A window cleaning robot stands on two turning pads, and this frame stretches the washable cloth of one pad and seals it against the glass under 2.8 kPa of suction, 34 N in all. With the glass as datum, the cloth is a bonnet 3 mm thick and 145 mm across, with an elastic opening of 102 mm on top. The wheel that drives it is a 91.6 mm drum from 7.5 to 16 mm up, with a flange of 97.8 mm above that; six pointed dogs, 5 mm wide and 60° apart, reach 47.3 mm from the axis, and midway between dogs two opposite sprung fingers, 20 mm wide, have barbs that reach 46.5 mm just below the drum. It must pass 2.3 N m, come off by hand and survive cleaning fluid; 200,000 a year.

Polypropylene isn't harmed by the alcohol and soap in window cleaner, and it moulds well at this number.

A collar with a 92 mm bore slides over the drum, and its lower edge is what the barbs catch. Six slots, 5.2 mm wide and flared at the top, take the dogs; the flare lets a user find the position before the fingers grip. At 2.3 N m each dog carries about 8 N. The slots stop short of the collar's outside, so its rim stays unbroken where the wheel's flange presses.

Underneath, two rings press the cloth on the glass: a tread at 57 mm radius and the outer rim at 70.2 mm, both 2.4 mm wide. Between them 24 radial ribs reach 0.5 mm lower and bite into the cloth's back, so it can't creep round. The rim is 0.7 mm larger in radius than the free cloth's inside, which keeps it taut.

The model, in CadQuery:

```python
"""Cloth ring."""

import math
import cadquery as cq

THIN = 1.6
CLOTH_R = 72.5
CLOTH_T = 3
RING_R, RING_EDGE_Z, RING_SLOPE, RING_RIBS = CLOTH_R - CLOTH_T, 11, 4.5, 24
TREAD_R, TREAD_W, RIB_BITE = 57, 2.4, 0.5      # the tread and the ring's rim seal the cloth on the glass; the ribs between them bite into its back
STRETCH = 0.7                             # the rim is larger than the free cloth, whose pile lies flatter where it is drawn over it
WHEEL_R = 45.8
WHEEL_FOOT_Z = 7.5
COLLAR_GAP = 0.2
RING_COLLAR_R = 48.8
RING_SLOTS = 6
DOG_W = 5
DOG_R = 47.3
SLOT_FLARE = 3.5
SPOKE_Z = 16


def lean(height, angle):
    return height * math.tan(math.radians(angle))


def turned(points):
    """A section (radius, z) revolved about the upright axis; a third number beside a point is that corner's own radius."""
    corners = [p[:2] for p in points]
    section = cq.Sketch().polygon(corners + corners[:1])
    for p in points:
        if len(p) > 2:
            section = section.reset().vertices(cq.selectors.NearestToPointSelector((p[0], p[1], 0))).fillet(p[2])
    return cq.Workplane("XZ").placeSketch(section.reset()).revolve(360, (0, 0, 0), (0, 1, 0))


def wedge(half_outline, section):
    """A dog or its slot, on the +x side: half its outline (y, z) as seen from outside, and its section (radius, z)."""
    outline = half_outline + [(-y, z) for y, z in half_outline[::-1]]
    return cq.Workplane("YZ").polyline(outline).close().extrude(RING_R).intersect(turned(section))


def ring_roof(r):
    """The height of the ring's top face at radius r."""
    return RING_EDGE_Z + lean(RING_R - r, RING_SLOPE)


def ring_rib():
    inner, rim, low = RING_COLLAR_R - 0.6, RING_R + STRETCH - TREAD_W, CLOTH_T - RIB_BITE
    outer = rim + TREAD_W / 2
    foot = 0.6 - lean(SPOKE_Z - (low - 1), 0.5)
    section = turned([(inner - 1, WHEEL_FOOT_Z + 0.8), (TREAD_R - TREAD_W / 2, CLOTH_T + 0.5), (TREAD_R, CLOTH_T + 0.5), (TREAD_R + 1.5, low), (rim - 1.7, low),
                      (rim - 0.2, CLOTH_T + 1.2), (outer - 0.2, CLOTH_T + 1.2), (outer - 0.2, RING_EDGE_Z - 1.3), (inner - 1, ring_roof(inner) - 0.8)])
    return (
        cq.Workplane("YZ", origin=(inner, 0, 0))
        .polyline([(-foot, low - 1), (foot, low - 1), (0.6, SPOKE_Z), (-0.6, SPOKE_Z)])
        .close()
        .extrude(outer - inner)
        .intersect(section)
    )


def make_ring():
    bore, collar, r, top, half = WHEEL_R + COLLAR_GAP, RING_COLLAR_R, RING_R + STRETCH, SPOKE_Z, DOG_W / 2 + 0.1
    inside, rim, under = TREAD_R - TREAD_W, r - TREAD_W, lambda at: ring_roof(at) - THIN
    slot = wedge([(half - 0.05, WHEEL_FOOT_Z - 1), (half, top - SLOT_FLARE), (half + SLOT_FLARE + 1, top + 1)],
                 [(bore - 1, WHEEL_FOOT_Z - 1), (DOG_R + 0.1, WHEEL_FOOT_Z - 1), (DOG_R + 0.2, top + 1), (bore - 1, top + 1)])
    ring = turned([(r, CLOTH_T, 1.2), (r - 0.1, ring_roof(r), 3), (collar, ring_roof(collar)), (collar - 0.1, top), (bore + 0.55, top), (bore + 0.12, top - 0.8),
                   (bore, WHEEL_FOOT_Z), (collar - 0.1, WHEEL_FOOT_Z), (collar, under(collar)), (inside, under(inside)), (inside + 0.1, CLOTH_T),
                   (TREAD_R - 0.1, CLOTH_T), (TREAD_R, under(TREAD_R)), (rim, under(rim), 1), (rim + 0.1, CLOTH_T)])
    rib = ring_rib()
    for i in range(RING_RIBS):
        ring = ring.union(rib.rotate((0, 0, 0), (0, 0, 1), (i + 0.5) * 360 / RING_RIBS))
    for i in range(RING_SLOTS):
        ring = ring.cut(slot.rotate((0, 0, 0), (0, 0, 1), i * 360 / RING_SLOTS))
    return ring


result = make_ring()
```
